Four equal lengths of water tube, joined end to end, cool the upright wall of a diffusion pump, where oil vapour condenses. This is one length. Heights are from the centre of its lower end.
- Wall: stainless, Ø406 outside. The tube must lie against it to take its heat.
- Ends: the upper end is 132.5 mm above the lower and half a turn round from it. The coil climbs anticlockwise, seen from above.
- Each end enters either a straight coupling, Ø12 × 18 mm, or a port with a 7 mm deep socket. Both take 10 mm tube, with its axis level and 6.5 mm off the wall.
- Turns: 30 mm apart, to suit a copper block with three 10.8 mm slots on the top length and a Ø19.8 boss between two turns of the bottom one.
- Water: 5 L/min at up to 3 bar, entering at 20 °C.
- Tube is bought in 6 m lengths.
- 800 a year.

Heat has to pass from the wall into the water, so I wind soft copper tube, 10 × 1 mm, and braze it to the wall. At a 30 mm pitch no point of the wall between two turns that touch it is more than 15 mm from a line of contact.

The tube's centre runs on a 208 mm radius, so it touches the Ø406 wall. Each length has about 4.4 wound turns and takes 5.9 m of tube, which uses up a 6 m length with little waste.

A Ø12 coupling would foul the wall if the tube stayed in contact there. Both ends therefore step out by 1.5 mm, which leaves 0.5 mm under the coupling. Each finishes in 18 mm of straight tube, enough for coupling or socket.

The 8 mm bore carries 5 L/min at 1.7 m/s. Three bar stresses the wall by only 0.3 × 8 / (2 × 1) = 1.2 N/mm².

The model, in build123d:

```python
"""Body coil."""

from math import ceil, cos, radians, sin, tan
from build123d import *

BORE = 400
WALL = 3
BODY_D = BORE + 2 * WALL  # a wall that bears vacuum and welds
COIL_D = 10
COIL_BORE = 8
COIL_BEND = 25
COIL_PITCH = 30
COIL_TURNS = 4.5
END_ANGLE = 15
END_LIFT = 1.5
COIL_R = (BODY_D + COIL_D) / 2
COIL_WOUND = 360 * COIL_TURNS - 2 * END_ANGLE
END_CORNER = (COIL_R - (COIL_R + END_LIFT) * cos(radians(END_ANGLE))) / sin(radians(END_ANGLE))
END_TANGENT = (COIL_R + END_LIFT) * sin(radians(END_ANGLE)) - END_CORNER * cos(radians(END_ANGLE))
END_ROUND = COIL_BEND * tan(radians(END_ANGLE / 2))
COIL_END = [("FEED", END_CORNER - END_ROUND), ("BEND", END_ANGLE, COIL_BEND, 0), ("FEED", END_TANGENT - END_ROUND)]
BODY_COIL = [*COIL_END, ("BEND", COIL_WOUND, COIL_R, COIL_PITCH), *COIL_END[::-1]]
BODY_COIL_START = Plane((COIL_R + END_LIFT, 0, 0), x_dir=(0, 1, 0), z_dir=(0, 0, 1))
start = BODY_COIL_START
moves = BODY_COIL

edges, at = [], start.location
for word, size, *bend in moves:
    if word == "FEED":
        edges.append(at * Edge.make_line((0, 0), (size, 0)))
        at *= Pos(size, 0)
    elif word == "TURN":
        at *= Rot(size, 0, 0)
    else:
        (r, pitch), count = bend, ceil(size / 360)
        angle, rise = size / count, pitch * size / count / 360
        arc = Edge.make_helix(pitch, rise, r) if pitch else Edge.make_circle(r, end_angle=angle)
        for _ in range(count):
            edges.append(at * Pos(0, r) * Rot(0, 0, -90) * arc)
            at *= Pos(0, r, rise) * Rot(0, 0, angle) * Pos(0, -r)
with BuildPart() as part:
    with BuildSketch(Plane(start.origin, z_dir=start.x_dir)):
        Circle(COIL_D / 2)
        Circle(COIL_BORE / 2, mode=Mode.SUBTRACT)
    sweep(path=Wire(edges))

result = part.part
```
